An outdoor generator enclosure needs 4,800 identical hinged doors a year that let cooling air in, keep rain and the public out, and fill an opening of 448 × 958 mm with 3 mm clear all round. Measured from the hinge edge and mid-height, two surface hinges sit at ±354 mm, each with two 4.8 mm rivets 16.5 mm in and 48 mm apart; a recessed latch with an 82 × 100 mm dish is centred at 369 mm, with rivets ±43 mm across and ±55 mm up from its middle; and an acoustic lining of 133 × 872 mm is glued inside from 166 to 299 mm. A bulb seal presses on the inner face 21 to 26 mm in from every edge, and on some doors a neighbour's lip lies 16.5 mm behind the outer face and reaches 9 mm behind the free edge.

The door has to breathe, shed rain and stay flat enough to seal. I make it from 2 mm DC01 sheet, punched on a turret press, folded and powder-coated. At 4,800 a year one small louvre tool, hitting 42 times a door, is enough; a full-size press tool would need far larger runs.

The louvres are 100 mm long and open downward, so falling rain runs over them. Each opens about 7 × 89 mm, which gives 42 × 620 = 26,000 mm² a door. They stand in one column between the hinge edge and the lining, so the foam covers none of them.

All four edges are folded back 16 mm to stiffen the sheet, and that depth passes the neighbour's lip with 0.5 mm to spare. The latch opening is 83 × 101 mm, 0.5 mm clear of the dish on each side. Louvres and latch opening stay out of the seal's strip.

CAD program (build123d, mm):

```python
"""Louvred door. The origin is the middle of its outer face, with y up and z outward; the hinge edge lies at x = -221."""

import math
from build123d import *

NEAR, FAR = -1, 1
SIDES = (NEAR, FAR)
X, Y, Z = Vector(1, 0, 0), Vector(0, 1, 0), Vector(0, 0, 1)
STANDING = (Align.CENTER, Align.CENTER, Align.MIN)
CUT = Mode.SUBTRACT
RIVET_HOLE = 4.9
WIDTH = 940
HALF = WIDTH / 2
TANK_H = 635
FRAME_H = 153
DECK = TANK_H + FRAME_H
SKIN = 2
GAP = 3  # round each door
CORNER_GAP = 0.2  # between two flanges of one piece
DOOR_W, DOOR_H, DOOR_DEPTH = 442, 952, 16
DOOR_Z = DECK + 67
PANEL_W, POST_W = 324, 225
BAY_XS = (PANEL_W + GAP, PANEL_W + DOOR_W + POST_W + 3 * GAP, PANEL_W + 2 * DOOR_W + POST_W + 4 * GAP)  # where each door starts along the enclosure
LOUVRE_L, LOUVRE_W, LOUVRE_H = 100, 15, 9
LOUVRE_X, LOUVRE_PITCH, LOUVRE_BANK, LOUVRES, BANKS = 101, 19, 121, 6, 7
HINGE_SPAN = 708
HINGE_HOLES = (18, 24)
LATCH_X = 369
LATCH_DISH = (82, 100)
LATCH_HOLES = (43, 55)
LATCH_CUTOUT = (LATCH_DISH[0] + 1, LATCH_DISH[1] + 1, 10.5)


def seat(at, out, along=None):
    """A place whose z points along out, and whose x along along."""
    return Plane(origin=at, x_dir=along, z_dir=out).location


def on_wall(side, x, z, y=HALF):
    """On a long side, as seen from outside: x to the right, y up, z outward."""
    return seat((x, side * y, z), Y * side, X * -side)


DOOR_PLAN = {"engine door": (NEAR, 0, True), "alternator door": (NEAR, 1, True), "far engine door": (FAR, 0, True), "far cabinet door": (FAR, 2, True),
             "cabinet door": (NEAR, 2, False), "far alternator door": (FAR, 1, False)}
DOOR = {name: on_wall(s, BAY_XS[bay] + DOOR_W / 2, DOOR_Z + DOOR_H / 2) * Rot(0, 0, 0 if latched else 180) for name, (s, bay, latched) in DOOR_PLAN.items()}
LATCHED = [DOOR[name] for name, plan in DOOR_PLAN.items() if plan[2]]
HINGES = [p * Pos(-(DOOR_W + GAP) / 2, s * HINGE_SPAN / 2) for p in DOOR.values() for s in SIDES]
DOOR_RIVETS = [p * Pos(HINGE_HOLES[0], s * HINGE_HOLES[1], SKIN) for p in HINGES for s in SIDES]
LATCHES = [p * Pos(LATCH_X - DOOR_W / 2, 0) for p in LATCHED]
LATCH_RIVETS = [p * Pos(a * LATCH_HOLES[0], b * LATCH_HOLES[1], SKIN) for p in LATCHES for a in SIDES for b in SIDES]


def rect(x0, x1, y0, y1):
    """An outline whose edges 0 to 3 are bottom, right, top and left."""
    return [(x0, y0), (x1, y0), (x1, y1), (x0, y1)]


def centred(w, h):
    return rect(-w / 2, w / 2, -h / 2, h / 2)


def profile(corners):
    """A face from corners (x, y), or (x, y, radius) where one is rounded."""
    points, runs = [Vector(c[0], c[1]) for c in corners], []
    for k, (p, c) in enumerate(zip(points, corners)):
        if len(c) < 3:
            runs.append([p])
            continue
        a, b = (points[k - 1] - p).normalized(), (points[(k + 1) % len(points)] - p).normalized()
        half = math.radians(a.get_angle(b)) / 2
        runs.append([p + a * (c[2] / math.tan(half)), p + (a + b).normalized() * (c[2] / math.sin(half) - c[2]), p + b * (c[2] / math.tan(half))])
    edges = []
    for run, after in zip(runs, runs[1:] + runs[:1]):
        if len(run) > 1:
            edges.append(Edge.make_three_point_arc(*run))
        if (after[0] - run[-1]).length > 1e-6:
            edges.append(Edge.make_line(run[-1], after[0]))
    return Face(Wire(edges))


def pad(plane, corners, depth, mode=Mode.ADD):
    extrude(plane * profile(corners), depth, dir=plane.z_dir, mode=mode)


def holes(place, fasteners, d, depth=12):
    """Holes in the piece that stands at place, under the fasteners' heads."""
    with Locations(*[place.inverse() * p * Pos(0, 0, -depth) for p in fasteners]):
        Cylinder(d / 2, depth, align=STANDING, mode=CUT)


def folded(line, t, radius=None):
    """The section of sheet that lies to the left of line, bent to an inner radius of one thickness unless another is given."""
    points, r = [Vector(p) for p in line], radius or t
    ways = [(b - a).normalized() for a, b in zip(points, points[1:])]
    face, back = [], []
    for p, a, b in zip(points, ways[:1] + ways, ways + ways[-1:]):
        q, turn = p + Z.cross(a + b) * (t / (1 + a.dot(b))), a.cross(b).Z
        radii = ((), ()) if abs(turn) < 1e-9 else ((r + t,), (r,)) if turn > 0 else ((r,), (r + t,))
        face.append((p.X, p.Y, *radii[0]))
        back.append((q.X, q.Y, *radii[1]))
    return face + back[::-1]


def sheet(outline, t, folds, closed=False):
    """Sheet with its outer face on z = 0 and flanges toward -z. folds gives, for an edge of the outline, the corners of its flange as (outward, down).
    Where two flanges meet, the corner is relieved; closed: those of a single leg run on until they all but touch."""
    points = [Vector(p) for p in outline]
    count = len(points)
    ways = [(b - a).normalized() for a, b in zip(points, points[1:] + points[:1])]
    setback = [2 * t * math.tan(math.atan2(folds[k][0][1], folds[k][0][0]) / 2) if k in folds else 0 for k in range(count)]
    flat = [p + (ways[k] * setback[k - 1] - ways[k - 1] * setback[k]) / ways[k - 1].cross(ways[k]).Z for k, p in enumerate(points)]
    corners = [[p - ways[k - 1] * (t / 2), p + ways[k] * (t / 2)] if setback[k] and setback[k - 1] else [p] for k, p in enumerate(flat)]
    pad(Plane.XY.offset(-t), [(p.X, p.Y) for corner in corners for p in corner], t)
    for k, legs in folds.items():
        out, start, following = ways[k].cross(Z), corners[k][-1], (k + 1) % count
        root, length = start + out * setback[k], (corners[following][0] - start).length
        pad(Plane(root, out, ways[k]), folded([(-setback[k] - t, 0), (0, 0), *legs], t), length)
        if closed and len(legs) == 1:
            a, b = ((t / 2 + t * math.tan(math.radians(ways[j - 1].get_angle(ways[j])) / 2) - CORNER_GAP) * (len(corners[j]) > 1) for j in (k, following))
            pad(Plane(root - ways[k] * a, out, ways[k]), rect(-t, 0, 2 * t, legs[0][1]), a + length + b)


def lips(depth, *edges):
    return {k: [(0, depth)] for k in edges}


DOOR_COLUMNS = [(LOUVRE_X - DOOR_W / 2, 0, BANKS)]


def louvre_banks(columns):
    """The lowest louvre of each bank, for columns about these middles."""
    return [(x, y + (bank - (BANKS - 1) / 2) * LOUVRE_BANK - (LOUVRES - 1) / 2 * LOUVRE_PITCH) for x, y, banks in columns for bank in range(banks)]


def louvres(length, columns):
    """Columns of louvres in banks, open downward."""
    with BuildPart(mode=Mode.PRIVATE) as hood:
        pad(Plane.YZ.offset(-length / 2), [(-LOUVRE_W / 2, 0), (LOUVRE_W / 2, 0), (-LOUVRE_W / 2, LOUVRE_H)], length)
        pad(Plane.XZ.offset(-LOUVRE_W), [(-length / 2, 0), (length / 2, 0), (0, length / 2)], 2 * LOUVRE_W, Mode.INTERSECT)
    with Locations(*[(x, y + k * LOUVRE_PITCH) for x, y in louvre_banks(columns) for k in range(LOUVRES)]):
        add(hood.part)
        add(Pos(0, 0, -SKIN) * hood.part, mode=CUT)


with BuildPart() as part:
    sheet(centred(DOOR_W, DOOR_H), SKIN, lips(DOOR_DEPTH, 0, 1, 2, 3), closed=True)
    with BuildSketch():
        with Locations((LATCH_X - DOOR_W / 2, 0)):
            RectangleRounded(*LATCH_CUTOUT)
    extrude(amount=-SKIN, mode=CUT)
    holes(LATCHED[0], DOOR_RIVETS[:4] + LATCH_RIVETS[:4], RIVET_HOLE)
    louvres(LOUVRE_L, DOOR_COLUMNS)

result = part.part
```
